Ten of these sit in each robot, so 600 a year. Each carries the bearings of a live axle with a track wheel at either end, and is itself held in an aluminium arm.

Take the arm's middle plane as datum. The arm is 36 mm thick with a 55 mm bore. The axle's collar ends 16 mm to either side; against each end stands the inner ring of a 6204 bearing (20 x 47 x 14), and the wheels clamp those rings to the collar, each through a washer 2 mm thick and 28 mm across. The wheels begin 29 mm out, with a recess of 64 mm diameter whose floor is at 32 mm.

Worst load: 2,690 N on one wheel, 51 mm from the datum, and side thrust in hard turns. The arm can run 50 K above workshop temperature near a fire. Expect mud and water.

Heat decides the construction. A 55 mm aluminium bore grows 0.03 mm more than steel over 50 K. The hub is therefore steel, 55.06 mm across, and keeps about half of its 0.06 mm press when hot. It doesn't rely on that for side thrust: a 60 mm flange bears on one face of the arm, and a circlip in a 52 mm groove on the other.

The hub is 60 mm long, flush with the bearings' outer faces, and its ends fit inside the wheels' recesses. The bearings are 46 mm apart, so the near one takes 2,690 × 74 / 46 = 4.3 kN, within its static 6.55 kN.

The inner shoulders lie 15.9 mm out, 0.1 mm less than the axle's collar. The bearings are thus never squeezed between hub and axle. Between them the bore is 42 mm.

It is turned from hollow bar in S355: the wall under the circlip groove is only 2.5 mm. Zinc covers all but the fits.

The part in CadQuery (millimetres):

```python
"""Wheel hub. Its flange and a circlip hold it in the arm. The axle's collar is the longer, so that the bearings run free between these shoulders."""

import cadquery as cq

LEAD_IN = 0.5
PRESS = 0.012
REGISTER_PLAY = 0.12
BEARINGS = {"7202": (15, 35, 11, 22.2), "6005": (25, 47, 12, 32), "6204": (20, 47, 14, 28.6), "61916": (80, 110, 16, 89.8)}  # all sealed, 2RS: bore, outside, width, inner ring
ARM_HALF = 18
END_PLAY = 0.1
WHEEL_HUB_HALF, WHEEL_HUB_D, WHEEL_HUB_FLANGE, WHEEL_HUB_BORE, WHEEL_HUB_PRESS, WHEEL_HUB_GROOVE = 30, 55, 60, 42, 0.06, (52, 2.15)  # DIN 471 for 55
AXLE_COLLAR = WHEEL_HUB_HALF - BEARINGS["6204"][2]

seat, bore, shoulder, half, (root, width) = (BEARINGS["6204"][1] - PRESS) / 2, WHEEL_HUB_BORE / 2, AXLE_COLLAR - END_PLAY, WHEEL_HUB_HALF, WHEEL_HUB_GROOVE
fit, nose = (WHEEL_HUB_D + WHEEL_HUB_PRESS) / 2, (WHEEL_HUB_D - REGISTER_PLAY) / 2

result = (
    cq.Workplane("XZ")
    .polyline([
        (seat, -half + LEAD_IN),
        (seat + LEAD_IN, -half),
        (WHEEL_HUB_FLANGE / 2 - LEAD_IN, -half),
        (WHEEL_HUB_FLANGE / 2, -half + LEAD_IN),
        (WHEEL_HUB_FLANGE / 2, -ARM_HALF),
        (fit, -ARM_HALF),
        (fit, ARM_HALF),
        (root / 2, ARM_HALF),
        (root / 2, ARM_HALF + width),
        (nose, ARM_HALF + width),
        (nose, half - 1),
        (nose - 1, half),
        (seat + LEAD_IN, half),
        (seat, half - LEAD_IN),
        (seat, shoulder),
        (bore, shoulder),
        (bore, -shoulder),
        (seat, -shoulder),
    ])
    .close()
    .revolve(360, (0, 0, 0), (0, 1, 0))
)
```
